Low-pressure air enters a printed resin housing through a soft polyurethane hose, 2.5 mm outside and 1.5 mm inside, and a fitting is needed to join the two. The housing offers a blind round seat, 2.6 mm across and 1.6 mm deep, with the air duct opening from its floor; its face is the datum. The line carries 0.4 bar at most, but it must also empty quickly through the same fitting. Beyond the face there is 6 mm of length and 4 mm of width. The hose is pushed on by hand and tied with thread. Yearly need: 20.

Pushing a hose onto a printed barb this small would risk snapping it, so the nipple is turned in stainless 303, which cuts cleanly at these diameters. One chucking finishes it.

The shank is 2.45 mm, which leaves 0.15 mm on the diameter for glue. It is 1.5 mm long, so it stops 0.1 mm short of the seat's floor. A 3 mm collar, 0.6 mm thick, sets the depth and covers the glue line.

The barb is 1.9 mm and stretches the hose by a quarter. Behind it a 1.6 mm stem gives the thread a place to pull the hose down. The bore is 0.9 mm right through. That leaves 0.35 mm of wall at the stem and 0.25 mm at the tip, and I would not go thinner for more flow.

CAD program (FreeCAD, mm):

```python
"""Hose nipple."""

import FreeCAD as App
import Part
from FreeCAD import Vector

GLUE_GAP = 0.15  # on the diameter, at printed seats
LEAD_IN = 0.15
SOCKET_D, SOCKET_L = 2.6, 1.6  # the housing's seat
EDGE = 0.1
BARB_D, BARB_STEM, BARB_L, BARB_CONE, BARB_BORE = 1.9, 1.6, 2.8, 1.2, 0.9  # for hose 2.5 x 1.5
NIPPLE_COLLAR_D, NIPPLE_COLLAR_L = 3, 0.6
SHANK_D = SOCKET_D - GLUE_GAP


def post(d, z0, z1):
    """A round boss, or a bore, along z."""
    return Part.makeCylinder(d / 2, abs(z1 - z0), Vector(0, 0, min(z0, z1)))


def cone(d0, d1, z0, z1):
    return Part.makeCone(d0 / 2, d1 / 2, z1 - z0, Vector(0, 0, z0))


def rims(part, d, *heights):
    """The circles of that diameter at those heights."""
    circles = [e for e in part.Edges if isinstance(e.Curve, Part.Circle)]
    return [e for e in circles if abs(e.Curve.Radius - d / 2) < 1e-4 and any(abs(e.Curve.Center.z - z) < 1e-4 for z in heights)]


def barb(z):
    stem = post(BARB_STEM, z, z + BARB_L - BARB_CONE)
    return stem.fuse(cone(BARB_D, BARB_STEM - 2 * EDGE, z + BARB_L - BARB_CONE, z + BARB_L))


nipple = post(SHANK_D, EDGE - SOCKET_L, 0)
nipple = nipple.makeChamfer(LEAD_IN, rims(nipple, SHANK_D, EDGE - SOCKET_L))
nipple = nipple.fuse(post(NIPPLE_COLLAR_D, 0, NIPPLE_COLLAR_L))
nipple = nipple.fuse(barb(NIPPLE_COLLAR_L)).removeSplitter()
nipple = nipple.cut(post(BARB_BORE, EDGE - SOCKET_L, NIPPLE_COLLAR_L + BARB_L)).removeSplitter()

result = nipple
Part.show(result)
```
